The wire spool of a welding robot hangs on a steel plate beside the turret. The plate must stand off the turret so that the swinging upper arm passes behind it. Two of these parts set that distance.

- Turret side: two flat machined lugs, 40 mm wide and 24 high, each with an M10 thread 11 mm above its lower edge; the threads are 158 mm apart at the same height.
- Plate side: inner face 44 mm from the lugs, 11 mm holes.
- One M10 screw, 8.8, passes through plate and spacer into each lug, tightened to about 25 kN.
- The spool with its holder weighs 20 kg and hangs to one side. The worse-loaded spacer sees 26 N m of bending at the lug, 52 when the turret accelerates.
- The joint must not open.
- Indoor workshop.
- 400 a year.

Both screws sit at one height, so the spool's overhang tries to tip the plate about the line through them. Only the width of the spacers resists that.

The sleeve is 28 mm outside with an 11 mm bore and broken edges. It stands 3 mm below the lug and 1 mm above it, so about 430 mm² bear. That face starts to open at the top when the moment passes the preload times 20,600/(430 x 12.3) - 0.7 = 3.2 mm. At 25 kN that is 80 N m, 1.5 times the 52 N m of the worst case.

The clamping pressure is 25,000 N on 430 mm², or 58 MPa. That is low for 6061-T6, so aluminium will do. It is turned from bar, cut to 44 mm and anodised black. Both ends are faced square, since a tilt there would show at the far end of the spool's plate.

The model, in build123d:

```python
"""Spacer."""

from build123d import *

X = Vector(1, 0, 0)
Y = Vector(0, 1, 0)
CUT = Mode.SUBTRACT
PITCH = {3: 0.5, 4: 0.7, 5: 0.8, 6: 1, 8: 1.25, 10: 1.5, 12: 1.75, 16: 2, 18.5: 0.5, 20: 1, 24: 1}  # over M16 they are fine threads
CLEAR = {3: 3.4, 4: 4.5, 5: 5.5, 6: 6.6, 8: 9, 10: 11, 12: 13.5, 16: 18}
LEAD = 0.8  # lead-in chamfer of seats


def facing(at, way):
    """The plane through a point that looks along a direction."""
    return Plane(at, x_dir=Y if abs(way.X) > 0.999 else X - way * way.X, z_dir=way)


def stepped(start, *steps):
    """Corners (r, z) of a row of cylinders, each given as (diameter, where it ends)."""
    starts = [start, *(end for _, end in steps)]
    return [p for (d, end), begin in zip(steps, starts) for p in ((d / 2, begin), (d / 2, end))]


def ring(outer, inner=None, edge=0.5):
    """The half section between two rows of corners, with its outside corners chamfered."""
    corners = outer + (inner or [(0, outer[0][1]), (0, outer[-1][1])])[::-1]
    points = []
    for a, b, c in zip(corners[-1:] + corners, corners, corners[1:] + corners[:1]):
        back, on = Vector(a) - Vector(b), Vector(c) - Vector(b)
        if edge and b[0] and on.normalized().cross(back.normalized()).Z > 0.95 and min(back.length, on.length) > 2 * edge:
            points += [tuple(Vector(b) + way.normalized() * edge)[:2] for way in (back, on)]
        else:
            points.append(b)
    return points


def outline(points, plane=Plane.XY):
    """A face from corners (u, v) or (u, v, radius)."""
    face = Face(Wire.make_polygon([p[:2] for p in points]))
    for p in points:
        if len(p) > 2:
            face = face.fillet_2d(p[2], [min(face.vertices(), key=lambda v: (Vector(v) - Vector(p[:2])).length)])
    return plane * (face if face.normal_at().Z > 0 else -face)


def spun(profile, plane=Plane.XY):
    """A half section (r, z) revolved about the normal of a plane."""
    return plane * Solid.revolve(outline(profile, Plane.XZ), 360, Axis.Z)


def tap_drill(m):
    return round(m - PITCH[m] + 0.01, 1)


def ream_drill(d):
    return round(d - (0.2 if d <= 13 else 0.5), 1)


def cutters(holes):
    """What the holes take away; threads are plain, at the major diameter."""
    solids = []
    for h in holes:
        wall = stepped(0, (h.d, h.depth))
        if h.kind == "tap":
            wall += stepped(h.depth, (tap_drill(h.d), h.depth + 2.5 * PITCH[h.d]))
        if h.kind == "ream":
            wall += stepped(h.depth, (ream_drill(h.d), h.depth + 0.5))
        if h.kind == "seat":
            wall = [(h.d / 2 + LEAD, 0), (h.d / 2, LEAD), wall[1]]
        if h.head:
            wall = stepped(-h.sunk, (h.head, 0)) + wall
        solids.append(spun(ring(wall, edge=0), facing(h.at, h.way)))
    return solids


LUG_Y = 174
SPOOL_ARM_Y = 218
SPACER_PROFILE = ring(stepped(0, (28, SPOOL_ARM_Y - LUG_Y)), stepped(0, (CLEAR[10], SPOOL_ARM_Y - LUG_Y)))
profile = SPACER_PROFILE
holes = ()

with BuildPart() as piece:
    revolve(outline(profile, Plane.XZ), Axis.Z)
    if holes:
        add(cutters(holes), mode=CUT)

result = piece.part
```
